A 5.6 mm PVC-jacketed cable leaves a furniture actuator through a notch in its housing, where a sleeve must hold it against tugs, protect it from sharp bends and keep splashes out (IP44), at 5 to 40 °C in use and −20 °C in delivery. Measured from the motor's axis and mounting face, the notched wall is round, from 27.4 to 30.7 mm radius, and the notch is 8.5 mm wide, with a round floor centred 7 mm below the face and a mouth 8.9 mm wide at the face; the cable runs square to the axis and passes it at 11.5 mm. The motor closes the mouth when it is fitted, its 54.5 mm collar reaching 2 mm into the space inside the wall, and 50,000 sleeves are needed a year.

Tugs, bending and water all meet where the cable crosses the wall, so one soft piece deals with them. TPU is injection moulded straight onto the cable and bonds to its PVC jacket over about 19 mm. That needs no clamp and leaves no gap along the cable.

The neck is 8.9 mm wide for the 8.5 mm notch, and the 0.4 mm of squeeze seals it. It fills the notch up to the motor's face.

Flanges 13 mm wide sit on both sides of the wall and overlap the notch by about 2.2 mm on each side, level with the cable, so the cable can be neither pulled out nor pushed in. Their faces follow the wall's curve. The inner flange is 1.7 mm thick and stops 2 mm below the motor's face, just where the collar ends. There is no gap between them, but the soft TPU gives way if the collar presses on it.

Outside, an 11 mm tail tapers from 10 to 7.8 mm. Three grooves, 1.2 mm wide, leave 0.8 mm of TPU over the jacket, so the tail flexes along its length and spreads the bend.

The model, in build123d:

```python
"""Strain relief. Its flanges are curved about the motor's axis, y.

y = 0 is level with the cable's centre; the motor's mounting face lies at y = 7.
"""

from build123d import *

SEAT_R = 31
SEAT_Y = 26
ROOM_R = 27.5
CORD_Y = 19
CORD_OFF = 11.5
CORD_FACE = 31.5
CORD_D = 5.6
CORD_FLANGE = 13
CORD_NECK = 8.5
CORD_SQUEEZE = 0.4
REGISTER_L = 2
SUB, BOTH = Mode.SUBTRACT, Mode.INTERSECT


def spun(*steps, at=Location(), mode=Mode.ADD):
    """Revolves (height, diameter) steps about the z axis of a place."""
    with BuildSketch(Plane(at * Plane.XZ.location)) as half:
        Polygon((0, steps[0][0]), *[(d / 2, z) for z, d in steps], (0, steps[-1][0]), align=None)
    revolve(half.sketch, Axis.Z.located(at), mode=mode)


def span(x0, x1, y0, y1, mode=Mode.ADD):
    Polygon((x0, y0), (x1, y0), (x1, y1), (x0, y1), align=None, mode=mode)


def across(x, z, y=0):
    """A place whose z axis runs along the motor."""
    return Location((x, y, z), (-90, 0, 0))


def cord_notch(neck=CORD_NECK):
    """The neck of the strain relief, about the motor's axis."""
    with BuildPart() as notch:
        with BuildSketch(Plane.YZ.offset(-CORD_FACE)):
            with Locations((0, CORD_OFF)):
                Circle(neck / 2)
                r, reach = neck / 2, SEAT_Y - CORD_Y
                Polygon((0, -r), (reach, -r - 0.2), (reach, r + 0.2), (0, r), align=None)
        extrude(amount=12)
    return notch.part


axis, inner = Location((-CORD_FACE, 0, CORD_OFF), (0, -90, 0)), ROOM_R - 1.8
with BuildPart() as relief:
    spun((-9, CORD_FLANGE), (-0.6, CORD_FLANGE), (0, CORD_FLANGE - 1.2), (0, 10), (11, 7.8), at=axis)
    for z in (2, 4.5, 7):  # grooves between the ribs
        with BuildSketch(Plane(axis).offset(z)):
            Circle(CORD_FLANGE / 2)
            Circle(CORD_D / 2 + 0.8, mode=SUB)
        extrude(amount=1.2, mode=SUB)
    Cylinder(SEAT_R - 0.3, SEAT_Y, rotation=(90, 0, 0), mode=SUB)
    with BuildPart():
        add(cord_notch(CORD_NECK + CORD_SQUEEZE))
        Cylinder(SEAT_R - 0.2, SEAT_Y, rotation=(90, 0, 0), mode=BOTH)
    with BuildSketch(Plane.XZ):  # inner flange
        Circle(ROOM_R - 0.1)
        span(-SEAT_R, 0, CORD_OFF - CORD_FLANGE / 2, CORD_OFF + CORD_FLANGE / 2, BOTH)
    extrude(amount=CORD_Y - SEAT_Y)
    spun((-SEAT_Y, 2 * inner), (SEAT_Y - CORD_Y - REGISTER_L, 2 * inner), (SEAT_Y - CORD_Y - REGISTER_L, 2 * ROOM_R),
         (SEAT_Y, 2 * ROOM_R), at=across(0, 0), mode=SUB)
    spun((-15, CORD_D), (15, CORD_D), at=axis, mode=SUB)

result = relief.part
```
